- Knuckle of a motor-driven prosthetic digit. It carries motor and worm, and travels up to 90° round a wheel that stands still in the hand.
- Origin: knuckle axis; x along the finger, z to its back.
- Fork in the hand: 12.5 mm gap, floor 16.6 from the axis. A lug on it, from x = 7.2 forward, stops the closed digit just above the axis. When the digit opens, a finger's back (x = -14.3) lands on a heel of the fork 14.3 from the axis, the thumb's slanted toe on a rib 14.5 from it.
- Wheel: 13.75 mm across, 6.4 wide, between bronze sleeves of 6.96.
- Worm: parallel to z at x = -9.25, in bronze bushes of 8.24 that lie 4.3 to 7 either side of the axis; it enters from below.
- Gear motor: 9.96 mm in diameter, along x at z = 12.3, from x = -4. A mitre gear of 7.2 joins it to the worm.
- Finger tube: 11.7 bore, slides on from the front.
- 0.98 Nm at the knuckle, 1.2 Nm at the motor's peak: 157 and 192 N along the worm, either way.
- Worn in a glove. 750 a year.

Gears of module 0.5 need their bores true to each other, so the housing is milled from one block of 7075 and its bearing bores are reamed. Hard anodising lets the sleeves run straight in the 7 mm bore.

It is 12.2 mm wide, 0.15 clear of the fork on each side. A 6.6 mm slot for the wheel leaves two cheeks of 2.8 mm. A nose 11.6 mm across surrounds the motor, except below, where the slot opens it along its whole length, and gives the finger tube a place to be bonded.

The worm pushes both ways. Its upper bush meets a shoulder in the bore. The lower one has to go in from below, so a 1.5 mm cross pin through both cheeks backs it.

When the digit closes, a slanted chin at the front lands on the fork's lug. The motor stalls there: with a lever of about 8 mm, its peak of 1.2 Nm presses with about 150 N, metal on metal. The outer edges are rounded by 1 mm for the glove.

The model, in build123d:

```python
"""Knuckle housing."""

import math
from collections import namedtuple
from build123d import *

X, Y, Z = Vector(1, 0, 0), Vector(0, 1, 0), Vector(0, 0, 1)
CUT = Mode.SUBTRACT
PITCH = {2: 0.4, 2.5: 0.45, 3: 0.5, 4: 0.7}
Bore = namedtuple("Bore", "at along d depth kind sink through", defaults=("drill", 0, True))


def at(origin, z=Z, x=None):
    return Location(Plane(origin=origin, x_dir=x, z_dir=z))


Gearing = namedtuple("Gearing", "module teeth worm_d width length backlash")  # backlash in modules, on worm and wheel each
KNUCKLE = Gearing(0.5, 25, 6, 3.6, 8.4, 0.1)
WORM_X = -(KNUCKLE.module * KNUCKLE.teeth + KNUCKLE.worm_d) / 2
MOTOR_Z = 12.3
MOTOR_D = 10
MOTOR_X = (-4, 35.7)
BEVEL_D = 7.2
KNUCKLE_W = 12.2
KNUCKLE_FRONT = 8
KNUCKLE_FOOT = -6.8
HUB = 5.7
NOSE_D = 11.6
NOSE_END = 13
WHEEL_SLOT = 6.6
SLOT_BACK = -7.2
KNUCKLE_BACK, KNUCKLE_TOE, KNUCKLE_TOP, KNUCKLE_EDGE, SLOT_TOP = -14.3, -9.6, 18.6, 1, 10.4
BUSH_D, BUSH_Z, BUSH_PIN = 8.2, (4.3, 7), (1.5, 12)
BUSH_PIN_HOLE = Bore((WORM_X, KNUCKLE_W / 2, -BUSH_Z[1] - BUSH_PIN[0] / 2), -Y, BUSH_PIN[0], KNUCKLE_W)
CHIN = [(HUB, 1.9), (KNUCKLE_FRONT, 3)]  # the housing's slanted stop face
KNUCKLE_OUTLINE = [(KNUCKLE_BACK, -6.2, 1.1), (-10.9, KNUCKLE_TOE, 1.5), (-7, KNUCKLE_TOE, 1.5), (-4.2, KNUCKLE_FOOT, 2.6), (HUB, KNUCKLE_FOOT, 6), (*CHIN[0], 2.6), CHIN[1],
                   (KNUCKLE_FRONT, KNUCKLE_TOP), (KNUCKLE_BACK, KNUCKLE_TOP, 11)]
KNUCKLE_HOLES = [Bore((0, KNUCKLE_W / 2, 0), -Y, 7, KNUCKLE_W, "ream"), BUSH_PIN_HOLE,
                 Bore((WORM_X, 0, KNUCKLE_TOE), Z, BUSH_D, BUSH_Z[1] - KNUCKLE_TOE, "ream", 0, False), Bore((WORM_X, 0, KNUCKLE_TOE), Z, BEVEL_D + 0.3, 10.6 - KNUCKLE_TOE, "flat", 0, False),
                 Bore((NOSE_END, 0, MOTOR_Z), -X, MOTOR_D, NOSE_END - MOTOR_X[0], "flat", 0, False), Bore((NOSE_END, 0, MOTOR_Z), -X, BEVEL_D + 0.3, 21, "flat", 0, False)]


def outline(points, plane=Plane.XY):
    """A flat face through corners (u, v) or (u, v, radius)."""
    corners, edges, ends = [Vector(p[0], p[1]) for p in points], [], []
    for k, p in enumerate(points):
        here = corners[k]
        if len(p) < 3:
            ends.append((here, here))
            continue
        a, b = (corners[k - 1] - here).normalized(), (corners[(k + 1) % len(points)] - here).normalized()
        half = math.acos(a.dot(b)) / 2
        ends.append((here + a * (p[2] / math.tan(half)), here + b * (p[2] / math.tan(half))))
        edges.append(Edge.make_three_point_arc(ends[-1][0], here + (a + b).normalized() * (p[2] / math.sin(half) - p[2]), ends[-1][1]))
    edges += [Edge.make_line(ends[k - 1][1], ends[k][0]) for k in range(len(points)) if (ends[k - 1][1] - ends[k][0]).length > 1e-6]
    return plane * Face(Wire(edges))


def prism(points, plane, start, end):
    """The outline drawn out along the plane's normal."""
    return Solid.extrude(outline(points, plane.offset(start)), plane.z_dir * (end - start))


def rod(start, along, d, length):
    return Solid.make_cylinder(d / 2, length, Plane(origin=start, z_dir=along))


def oblong(u0, u1, v0, v1, r):
    return [(u0, v0, r), (u1, v0, r), (u1, v1, r), (u0, v1, r)]


def drill(holes, spot=0):
    """Cuts the holes into the piece that is being built; spot: the height of a spot face over countersinks."""
    for h in holes:
        side = [(h.sink / 2, -spot), (h.sink / 2, 0), (h.d / 2, (h.sink - h.d) / 2)][not spot:] if h.sink else [(h.d / 2, 0)]
        side.append((h.d / 2, h.depth))
        point = 0.3 * h.d if h.kind == "drill" and not h.through else 0
        if h.kind == "tap" and not h.through:
            side += [((h.d - PITCH[h.d]) / 2, h.depth + more * PITCH[h.d]) for more in (0, 1.6)]
        add(at(h.at, h.along) * Solid.revolve(outline([(0, side[0][1]), *side, (0, side[-1][1] + point)], Plane.XZ), 360, Axis.Z), mode=CUT)


with BuildPart() as part:
    extrude(outline(KNUCKLE_OUTLINE, Plane.XZ), KNUCKLE_W / 2, both=True)
    fillet([e for e in part.edges() if abs(e.center().Y) > KNUCKLE_W / 2 - 0.01 and e.center().X < KNUCKLE_FRONT - 0.01], KNUCKLE_EDGE)
    add(rod(Z * MOTOR_Z, X, NOSE_D, NOSE_END))
    add(prism(oblong(SLOT_BACK, 20, -WHEEL_SLOT / 2, WHEEL_SLOT / 2, 2.1), Plane.XY, KNUCKLE_TOE, SLOT_TOP), mode=CUT)
    drill(KNUCKLE_HOLES)

result = part.part
```
